Under the pilot lie four battery packs, and they must never carry him. Design the support that bridges them. Heights count from the top of two 30 mm floor tubes, which run across the craft 235 mm apart. The packs fill the width to 187 mm either side of the middle and reach 106.5 mm up; they slide in and out fore and aft. Cables lie beside them, inside two upright lips of the floor sheet. Those lips are 24 mm high, with outer faces 201 mm from the middle.

A foam cushion of 350 mm across by 300 mm is glued on top and should not creep forward or back. The load is a 90 kg pilot at 3 g, 2.65 kN. Headroom is tight, so stay low. It is welded into an aluminium frame, 40 a year.

A bridge folded from one sheet does this: a flat top, two legs down to the floor tubes, and two flanges up at front and rear. It is 4 mm 5052-H32, laser-cut, because that alloy folds to a 5 mm radius where 6061-T6 would crack.

The top's underside is at 113 mm, 6.5 mm above the packs. The legs' inner faces are 402 mm apart, so they lap the floor sheet's lips and can be welded to them.

The 28 mm flanges settle the strength. A spread load bends the top by 153 N m. Flat, it would see 179 MPa, above the 160 MPa at which this sheet yields; with flanges it sees 85 MPa. A load all at the middle gives 149 MPa, which is close. The flanges stand 312 mm apart inside and also keep the cushion in place.

Four 50 mm holes in each leg save about 170 g. Folds stop 10.5 mm short of the corners, so that they don't tear.

The model, in CadQuery:

```python
"""Seat pan. A bridge over the packs. Its legs lap the floor sheet's lips and stand on the two floor tubes; its flanges stiffen it and hold the cushion.

Its origin is the middle of the top's underside, 113 mm above the top of the floor tubes; x runs across the craft, y rearward and z up.
"""

import cadquery as cq

BRACE_D = 30
SILL_Z = 45
PLATE = 4  # the sheet's thickness
PAN_HALF = 201
PAN_Z, CORNER_RELIEF = SILL_Z + BRACE_D / 2, 1.5
SEAT_PAN_Y, SEAT_PAN_Z, SEAT_PAN_FLANGE, SEAT_PAN_RADIUS = (675, 995), 173, 28, 5  # front and rear ends, and the top's underside, as counted in the whole craft
SEAT_PAN_WINDOW_D = 50
SEAT_PAN_WINDOW_PITCH = 70
SEAT_PAN_WINDOW_DROP = 55


def channel(plane, width, height, sheet, radius):
    """The section of a folded U that stands on y = 0 of the plane."""
    half, outer = width / 2, radius + sheet
    return (
        cq.Workplane(plane)
        .moveTo(-half, height)
        .lineTo(-half, outer)
        .tangentArcPoint((outer, -outer))
        .lineTo(half - outer, 0)
        .tangentArcPoint((outer, outer))
        .lineTo(half, height)
        .lineTo(half - sheet, height)
        .lineTo(half - sheet, outer)
        .tangentArcPoint((-radius, -radius))
        .lineTo(-half + outer, sheet)
        .tangentArcPoint((-radius, radius))
        .lineTo(-half + sheet, height)
        .close()
    )


SEAT_PAN_HALF, SEAT_PAN_LENGTH, SEAT_PAN_LEG = PAN_HALF + PLATE, SEAT_PAN_Y[1] - SEAT_PAN_Y[0], SEAT_PAN_Z + PLATE - PAN_Z
SEAT_PAN_WINDOWS = [SEAT_PAN_WINDOW_PITCH * (k - 1.5) for k in range(4)]

corner = PLATE + SEAT_PAN_RADIUS + CORNER_RELIEF
legs = channel(
    cq.Plane(origin=(0, 0, PLATE), xDir=(1, 0, 0), normal=(0, 1, 0)),
    2 * SEAT_PAN_HALF, SEAT_PAN_LEG, PLATE, SEAT_PAN_RADIUS,
).extrude(SEAT_PAN_LENGTH / 2 - corner, both=True)
flanges = channel(
    cq.Plane.named("YZ"), SEAT_PAN_LENGTH, SEAT_PAN_FLANGE, PLATE, SEAT_PAN_RADIUS
).extrude(SEAT_PAN_HALF - corner, both=True)
windows = (
    cq.Workplane("YZ")
    .pushPoints([(y, PLATE - SEAT_PAN_WINDOW_DROP) for y in SEAT_PAN_WINDOWS])
    .circle(SEAT_PAN_WINDOW_D / 2)
    .extrude(SEAT_PAN_HALF, both=True)
)

result = legs.union(flanges).cut(windows)
```
